Children learn the square on this push key of a toy's chest panel, by eye and by finger. The datum is the middle of its opening on the panel's outer face, which is part of a ball of 100 mm radius. There the face slopes about 13° across the direction of pressing. The panel is 1.7 mm thick and its opening is 9.9 mm square. The key goes in from behind and must not come out in front, nor go in turned the wrong way: a 1.4 mm peg stands behind the panel, 5.7 mm above the datum. A side wall of the panel passes 6.7 mm beside the datum and closes to 5.5 mm at the peg's height. A rubber dome, 5.4 mm across on top, waits 7.1 mm behind the datum and gives 1 mm of travel. A child may push with 50 N. Make 100,000 a year.

The key has to be felt, so it stands 2.2 mm proud and still 1.2 mm when pressed. Its front follows the panel's ball, so it is equally proud on the sloping face, and its front edge is rounded by 0.3 mm.

The cap is 9.3 mm square behind the panel and narrows to 9.2 mm at its front for draft, with about 0.3 mm of play on each side in the opening. I mould it in ABS as a hollow with 1.2 mm walls; a solid block of this size would sink at the front.

A flange 1 mm wide and about 1 mm thick lies behind the panel and keeps the key in. A round notch of 1.8 mm in its upper edge fits the peg, and in any other position the flange fouls it. The flange is trimmed where the panel's side wall comes close.

The dome is well behind the cap, so a 2 mm stem reaches back to it. At 50 N it carries 50/3.14 = 16 MPa, well within ABS. It grows slightly toward the front for draft.

CAD program (CadQuery, mm):

```python
"""Square key, drawn at its place in the toy: its front faces -y and z is up. The datum, the middle of its opening on the panel's outer face, is at (22, -33.6, 112.5)."""

import math
import cadquery as cq

WALL = 1.7
DRAFT = 0.7
PANEL_Y = -36.2
PANEL_Z = 108
PANEL_R = 100
SHIELD_SIDE = [(33.6, 98.6), (24.3, 143.8)]  # the shield's edge beside the key
KEY_PROUD = 2.2
KEY_FLANGE = 1
KEY_WALL = 1.2
KEY_EDGE = 0.3
KEY_X, KEY_Z = 22, 112.5
KEY_SIZE = 9.4
KEY_CORNER_R = 0.6
KEY_PEG_D = 1.4
BOARD_Y = -22.5
DOME_H = 4

BACK, FRONT = BOARD_Y - DOME_H, PANEL_Y - KEY_PROUD - 1


def tan(angle):
    return math.tan(math.radians(angle))


def panel_ball(inset):
    return cq.Workplane("XY").sphere(PANEL_R - inset).translate((0, PANEL_Y + PANEL_R, PANEL_Z))


def key_outline(grow=0.0):
    """The key seen from the front, grown by a margin."""
    size = KEY_SIZE + 2 * grow
    return cq.Sketch().rect(size, size).vertices().fillet(max(KEY_CORNER_R + grow, 0.2))


def key_plane(y):
    return cq.Workplane("XZ", origin=(KEY_X, y, KEY_Z))


def key_prism(grow=0.0):
    """The key's outline drawn from back to front, narrower toward the front by the draft."""
    length = BACK - FRONT
    front = key_outline(grow - length * tan(DRAFT)).moved(cq.Location(cq.Vector(0, 0, length)))
    return key_plane(BACK).placeSketch(key_outline(grow), front).loft(ruled=True)


# A notched flange that stays inside the shield
(x1, z1), (x2, z2) = SHIELD_SIDE
shield = (
    cq.Workplane("XZ", origin=(0, BOARD_Y, 0))
    .polyline([(0, z1), (x1, z1), (x2, z2), (0, z2)])
    .close()
    .offset2D(-(WALL + 0.6))
    .extrude(BOARD_Y - PANEL_Y)
)
# The peg stands on the rim of the flange
notch = (
    key_plane(BOARD_Y)
    .center(0, KEY_SIZE / 2 + KEY_FLANGE)
    .circle((KEY_PEG_D + 0.4) / 2)
    .extrude(BOARD_Y - PANEL_Y)
)
flange = (
    key_plane(BOARD_Y)
    .placeSketch(key_outline(KEY_FLANGE))
    .extrude(BOARD_Y - PANEL_Y)
    .intersect(shield)
    .cut(notch)
    .intersect(panel_ball(WALL + 0.02))
)

hollow = key_prism(-KEY_WALL).intersect(panel_ball(KEY_WALL - KEY_PROUD))

# The stem on the mat's dome
stem_length = BACK - (PANEL_Y - KEY_PROUD)
stem = cq.Workplane(
    obj=cq.Solid.makeCone(
        1,
        1 + stem_length * tan(DRAFT),
        stem_length,
        cq.Vector(KEY_X, BACK, KEY_Z),
        cq.Vector(0, -1, 0),
    )
).intersect(panel_ball(KEY_WALL / 2 - KEY_PROUD))

# A hollow cap that follows the panel, with a notched flange behind it and a stem on the mat's dome
result = (
    key_prism()
    .intersect(panel_ball(-KEY_PROUD))
    .faces("%SPHERE")
    .edges()
    .fillet(KEY_EDGE)
    .union(flange)
    .cut(panel_ball(WALL + 1))
    .cut(hollow)
    .union(stem)
)
```
